A measuring board carries a sensitive 20 kHz amplifier and needs an earthed screen below it. Sizes are in mm from the middle of the board's underside.

- Board: 104 × 89, screwed down at (±47, ±39.5) with 2.9 tapping screws. It has bare earth pads round these holes on its underside, and the screen must connect to all four.
- The housing's bosses under the holes are 6.6 across and end 0.8 below the board.
- Leads and solder need 2 free below the board everywhere else.
- Floor ribs come up to 4 below the board.
- The screen must cover the whole board and may reach 3 past its edges.
- Load: the board's weight and the screws' clamping. Dry inside a housing. Quantity: 3,000 a year.

Galvanised steel screens electric and magnetic fields and makes contact without plating. The bosses leave 0.8 mm under the board, so that is the sheet's thickness.

A flat sheet at that height would short the solder joints. I keep the plate 2.5 mm below the board and raise it only at the four screws, with embosses that end in 7 mm flats. Each flat is clamped between boss and earth pad, so the board's own screws make all four connections and the screen needs no wire or fastener of its own. The hollow behind the emboss takes the end of the boss. Flanks of 45° keep the stretching of the sheet moderate. They come nearer to the board than the 2 mm that leads need, so the board must have no leads or solder joints within 5.5 mm of the middle of each screw hole.

The plate's underside is 3.3 mm below the board, 0.7 mm clear of the ribs. It reaches 2.8 mm past the board on every side, and the corners are cut off by 2.5 mm. Outline, holes and embosses are all punch work, with no bends.

CAD program (CadQuery, mm):

```python
"""Shield plate. Screens the measuring board's amplifier from below; its embosses bear on the board's earth pads.

The plate's underside is at z = 0; the middle of the board's underside is at (60, 100.5, 3.3).
"""

import cadquery as cq


def grown(span, by):
    return span[0] - by, span[1] + by


def mid(span):
    return (span[0] + span[1]) / 2


CLEAR = 3.3
MAIN_BOARD = ((8, 112), (56, 145))
MAIN_SCREWS = [(x, y) for x in grown(MAIN_BOARD[0], -5) for y in grown(MAIN_BOARD[1], -5)]
SHIELD_T, SHIELD_OVER, SHIELD_CORNER, SHIELD_EMBOSS = 0.8, 2.8, 2.5, (7, 2.5)

d, high = SHIELD_EMBOSS
width, depth = (b - a for a, b in (grown(span, SHIELD_OVER) for span in MAIN_BOARD))

# 45 degree cones, one at each screw
cone = cq.Solid.makeCone(d / 2 + high, d / 2, high)
embosses = cq.Workplane("XY").pushPoints(MAIN_SCREWS).eachpoint(lambda loc: cone.moved(loc))
holes = cq.Workplane("XY").pushPoints(MAIN_SCREWS).circle(CLEAR / 2).extrude(high + SHIELD_T)

shield = (
    cq.Workplane("XY", origin=(mid(MAIN_BOARD[0]), mid(MAIN_BOARD[1]), 0))
    .box(width, depth, SHIELD_T, centered=(True, True, False))
    .edges("|Z")
    .chamfer(SHIELD_CORNER)
    .union(embosses.translate((0, 0, SHIELD_T)))
    .cut(embosses)
    .cut(holes)
)

result = shield
```
